Design the screen for the front 15 mm of an RJ45 coupler with a 14.5 x 16 mm body; it must touch the metal shell of an 11.68 mm wide plug on both sides, and stop the back of an earthed panel 10 mm behind the face when a cord is pulled forward with 50 N. The panel's opening is 14.8 mm wide, and neighbouring ports limit the width to 18.5 mm. Taking depths from the face and heights from the underside, it slides rearward over a plastic frame 14.0 mm wide, past a lug 8 mm wide that sticks out of the floor from 6.3 to 8.1 mm deep. At the seam it locks to the rear screen's four side tongues, which have eyes 0.6 x 1.2 mm at 14.7 mm deep, 4.4 and 11.6 mm up, and is soldered to two floor tabs, 1.4 mm wide and 6.1 mm off centre, that reach forward to 12 mm. The frame's mouth is recessed for earth fingers, 12.7 mm wide and 5.4 mm deep, and its sides have a window at each tongue, 3.4 mm high and from 12.3 to 15.2 mm deep. Yearly need: 500,000.

One piece must be screen, spring and panel stop, which suits spring-temper brass strip, 0.2 mm thick and nickel plated. A progressive die folds it from a cross-shaped blank.

- **Fingers:** four, each 2.7 mm wide, lean in from the window's sides. A centred plug pushes each crest out about 0.24 mm over 4.4 mm: 1.5 x 110,000 x 0.2 x 0.24 / 4.4² = 410 MPa, under the 500 MPa yield. A plug off centre bends one side further, so samples must show that the fingers don't set.
- **Louvres:** one a side, 8 mm long and 1 mm proud, with the open edge 10 mm deep. They make the piece 16.5 mm wide and overlap the opening's edge by 0.85 mm when centred. Closed ends would stretch the open edge from 8 to 8.8 mm, or 10%, and spring-temper brass breaks at about 3%. So a slit 0.3 mm wide frees the front edge and both ends, and each louvre is a tab 8 mm wide and 2.02 mm long, bent only at its rear. Half the cord's pull, 1 mm out from the wall, then gives 6 x 25 x 1 / (8 x 0.2²) = 470 MPa, under the 500 MPa yield. A tilted coupler loads one corner more, so samples must show that the tabs hold 50 N.
- **Floor:** an 8.3 mm slot, open to the rear, passes the lug. The floor ends at 14 mm, so each tab has 2 mm of solder length.
- **Teeth:** four, 0.9 mm wide, bent inward to drop into the 1.2 mm eyes.

The model, in CadQuery:

```python
"""Front shield."""

import cadquery as cq

WIDTH, HEIGHT = 14.5, 16
MID = HEIGHT / 2
HOLD, PANEL_STOP = 8.1, 10  # the panel lies behind the lug, and before the louvres
SEAM = 15  # where the shields meet
SHEET, BEND = 0.2, 0.2  # shield strip and its inside radius
FIT, GAP, PLAY = 0.05, 0.1, 0.15  # clearances: close or sprung shut, free, and where two pieces' tolerances add up
WALL = 1
LUG_W = 8
LUG_L = 1.8
CORNER = SHEET + BEND  # where a bend ends
RELIEF = CORNER + SHEET / 2
WALL_X = WIDTH / 2 - SHEET / 2
WINDOW = [(13, 2.95, 10.9), (7.1, 1.3, 3.5), (5, -1, 2)]  # its three steps: width, low, high
WINDOW_R = 0.25
LOUVRE_L, LOUVRE_W, LOUVRE_H = 8, 1.8, 1
# A tab bent only at its rear: the corners of its free edge reach PANEL_STOP and LOUVRE_H
LOUVRE = [(WALL_X, PANEL_STOP + LOUVRE_W + WALL), (WALL_X, PANEL_STOP + LOUVRE_W), (WIDTH / 2 + LOUVRE_H - 0.087, PANEL_STOP + 0.05)]
SLIT, SLIT_Y = 0.3, (9.48, 12)  # round the flat tab's front and ends, to just behind its bend
FINGER_W, FINGER_Z = 2.7, (5.25, 8.65)
FINGER = [(6.6, SHEET / 2), (6.15, SHEET / 2), (5.7, 4.5), (5.8, 5.1)]  # a plug of 11.68 presses the crest aside
LOCK_Z = (MID - 3.6, MID + 3.6)
SEAM_GAP, GAP_ENDS = 0.6, (1.3, 2)  # the gap tapers out between these distances from roof and floor
TOOTH_W = 0.9
TOOTH_IN = 0.75
TOOTH_Y = SEAM - SEAM_GAP + BEND + SHEET / 2
TOOTH = [(WALL_X, SEAM - WALL), (WALL_X, TOOTH_Y), (WIDTH / 2 - TOOTH_IN, TOOTH_Y)]
JOGGLE = 1


def folded(workplane, corners, width):
    """A strip of sheet, bent along these corners of its middle."""
    path = [cq.Vector(*corner) for corner in corners]
    normals = [cq.Vector(a.y - b.y, b.x - a.x).normalized() for a, b in zip(path, path[1:])]
    mitres = [
        (before + after) * (SHEET / 2 / (1 + before.dot(after)))
        for before, after in zip(normals[:1] + normals, normals + normals[-1:])
    ]
    left = [point + mitre for point, mitre in zip(path, mitres)]
    right = [point - mitre for point, mitre in zip(path, mitres)]
    strip = cq.Sketch().polygon([point.toTuple() for point in left + right[::-1] + left[:1]])
    for a, b, before, after in zip(left[1:-1], right[1:-1], normals, normals[1:]):
        inside, outside = (a, b) if before.cross(after).z > 0 else (b, a)
        for point, radius in ((inside, BEND), (outside, BEND + SHEET)):
            strip = strip.reset().vertices(cq.selectors.NearestToPointSelector(point.toTuple())).fillet(radius)
    return workplane.placeSketch(strip.reset()).extrude(width / 2, both=True)


def flaps():
    """Outlines of the shield's floor and roof (x, y; the right half) and of its side (y, z)."""
    edge, low, high = WIDTH / 2, SHEET + GAP, HEIGHT - SHEET - GAP
    end, open_to, slot, lug = SEAM - FIT, SEAM - SEAM_GAP, LUG_W / 2 + PLAY, HOLD - LUG_L - PLAY
    floor = [(0, RELIEF), (edge, RELIEF), (edge, SEAM - JOGGLE), (slot, SEAM - JOGGLE), (slot, lug), (0, lug)]  # slotted to pass the lug
    roof = [(0, RELIEF), (edge, RELIEF), (edge, end), (0, end)]
    side = [(RELIEF, low), (end, low), (end, GAP_ENDS[0]), (open_to, GAP_ENDS[1]), (open_to, HEIGHT - GAP_ENDS[1]),
            (end - GAP, HEIGHT - GAP_ENDS[0]), (end - GAP, high), (RELIEF, high)]
    return floor, roof, side


def half_shield():
    """The right half of a cross-shaped blank, folded to a box: face, window, flaps and earth fingers."""
    floor, roof, side = flaps()
    middle = SHEET / 2
    half = folded(
        cq.Workplane("YZ"),
        [(RELIEF, middle), (middle, middle), (middle, HEIGHT - middle), (RELIEF, HEIGHT - middle)],
        WIDTH - 2 * CORNER,
    )
    half = half.intersect(cq.Workplane("XY").box(WIDTH, SEAM, HEIGHT, centered=False))
    half = half.union(
        folded(
            cq.Workplane("XY", origin=(0, 0, MID)),
            [(0, middle), (WALL_X, middle), (WALL_X, RELIEF)],
            HEIGHT - 2 * CORNER,
        )
    )

    window = cq.Workplane("XZ")
    for width, low, high in WINDOW:
        window = window.union(
            cq.Workplane("XZ").center(0, (low + high) / 2).rect(width, high - low).extrude(-RELIEF)
        )
    half = half.cut(window.edges("|Y").fillet(WINDOW_R))

    for plane, offset, outline in (("XY", 0, floor), ("XY", HEIGHT - SHEET, roof), ("YZ", WIDTH / 2 - SHEET, side)):
        half = half.union(cq.Workplane(plane).workplane(offset=offset).polyline(outline).close().extrude(SHEET))
    for z in FINGER_Z:
        half = half.union(folded(cq.Workplane("XY", origin=(0, 0, z)), FINGER, FINGER_W))
    return half


def louvre_window():
    """The opening that the slit and the bent louvre leave in the right side."""
    start, end = SLIT_Y
    return cq.Workplane("XY", origin=(WALL_X, start, MID)).box(
        WALL, end - start, LOUVRE_L + 2 * SLIT, centered=(True, False, True)
    )


louvre = folded(cq.Workplane("XY", origin=(0, 0, MID)), LOUVRE, LOUVRE_L)  # its free edge stops the panel
shield = half_shield().cut(louvre_window()).union(louvre)
for z in LOCK_Z:
    shield = shield.union(folded(cq.Workplane("XY", origin=(0, 0, z)), TOOTH, TOOTH_W))

result = shield.mirror("YZ", union=True)
```
